A rear caster of our transport robot needs a support above the base plate, with electrical units on top. One design must serve left and right, 600 a year. Take the caster's swivel axis as the datum.

The caster's plate is 85 along the robot and 100 across, with four M8 screws on 60 × 80, and its top lies 59 above the base plate. The caster sweeps a 78 radius through a 162 hole in that plate, with 35 trail. The chassis spine's face, to weld to, is 82 inboard.

On top go, on the left, a fuse block (M4 on 110 × 32, centre 49 inboard) and a brake chopper (M4 on 110 × 20, 19 outboard); on the right, a circuit board (M3 on 121 × 81, 29 inboard).

A scanner's back passes the right rear corner: rearward plus outward distance must stay under 127. The caster pushes up with 4.2 kN at most.

The caster must swing freely under a flat seat, so I bend one strip of 7.94 mm S235 into a U, legs down. The legs' inner faces stand 82 mm from the axis, just outside the 162 hole and 4 mm clear of the sweep. The strip is 132 mm wide, from the spine to the outer edge of the caster's plate.

With the wheel trailing toward one leg, that leg takes 2.95 kN. At the screw row this gives 2,950 × 56 / 1,220 = 135 MPa, below the steel's 235.

The square outer corner would reach 140 on the scanner's line. I cut the outer edge back by 19 mm beyond 64 mm from the axis, which brings it to 121. Both ends are cut alike and every hole pattern is drilled in every piece, so the same saddle fits either side. All holes are tapped through the top, which leaves no loose nuts above the caster.

The model, in CadQuery:

```python
"""Caster saddle. The origin lies on the base plate's top, 16 inboard of the caster's swivel axis; x points outboard, and y along the robot."""

import cadquery as cq

FLOOR = 33
SPINE_Y = 123
CASTER_X = 330
CASTER_Y = 205
CASTER_H = 92
CASTER_BOLTS = (60, 80)
SADDLE_T, SADDLE_R, SADDLE_HALF, SADDLE_W = 7.94, 12, 86, 132  # carries a rear caster
SADDLE_NOTCH = (64, 19)  # half width and depth of its outer edge, where the legs are cut back for the scanner
BOARD_EDGE = 4.5
POWER = (130, 90)
POWER_AT, SADDLE_Z = (-CASTER_X, -176), CASTER_H + SADDLE_T  # on the right rear saddle
FUSES_AT, FUSES = (-CASTER_X, 156), (100, 56, 30)  # on the left one
CHOPPER_AT, CHOPPER = (-CASTER_X, 224), (100, 44, 32)  # beside the fuses
EAR, EAR_EDGE = (10, 4), 12  # length and thickness of a cased unit's ears; their holes from its sides
UP = (True, True, False)
SIDES = (1, -1)  # left and right, or front and rear


def corners(dx, dy, at=(0, 0)):
    """Four points of a rectangular bolt pattern."""
    return [(at[0] + i * dx / 2, at[1] + j * dy / 2) for i in SIDES for j in SIDES]


def inset_holes(size, at=(0, 0)):
    """A hole in each corner of a board."""
    return corners(size[0] - 2 * BOARD_EDGE, size[1] - 2 * BOARD_EDGE, at)


def ear_pitch(size):
    """The bolt pattern of a cased unit."""
    return size[0] + EAR[0], size[1] - 2 * EAR_EDGE


POWER_SCREW_AT = inset_holes(POWER, POWER_AT)
SADDLE_SCREW_AT = corners(*ear_pitch(FUSES), FUSES_AT) + corners(*ear_pitch(CHOPPER), CHOPPER_AT)
SADDLE_H = SADDLE_Z - FLOOR
SADDLE_Y = SPINE_Y + SADDLE_W / 2
SADDLE_TAPS = {  # both saddles are drilled alike
    8: corners(*CASTER_BOLTS[::-1], (CASTER_Y - SADDLE_Y, 0)),
    4: [(y - SADDLE_Y, x + CASTER_X) for x, y in SADDLE_SCREW_AT],
    3: [(-y - SADDLE_Y, x + CASTER_X) for x, y in POWER_SCREW_AT],
}

inside = (
    cq.Workplane("XY")
    .box(SADDLE_W, 2 * SADDLE_HALF - SADDLE_T, SADDLE_H - SADDLE_T, centered=UP)
    .edges("|X and >Z")
    .fillet(SADDLE_R)
)
notches = (
    cq.Workplane("XY")
    .pushPoints([(SADDLE_W / 2, s * (SADDLE_NOTCH[0] + SADDLE_HALF / 2)) for s in SIDES])
    .box(2 * SADDLE_NOTCH[1], SADDLE_HALF, SADDLE_H, centered=UP)
)
saddle = (
    cq.Workplane("XY")
    .box(SADDLE_W, 2 * SADDLE_HALF + SADDLE_T, SADDLE_H, centered=UP)
    .edges("|X and >Z")
    .fillet(SADDLE_R + SADDLE_T)
    .cut(inside)
    .cut(notches)
)
for d, points in SADDLE_TAPS.items():
    saddle = saddle.cut(cq.Workplane("XY").pushPoints(points).circle(d / 2).extrude(SADDLE_H))

result = saddle
```
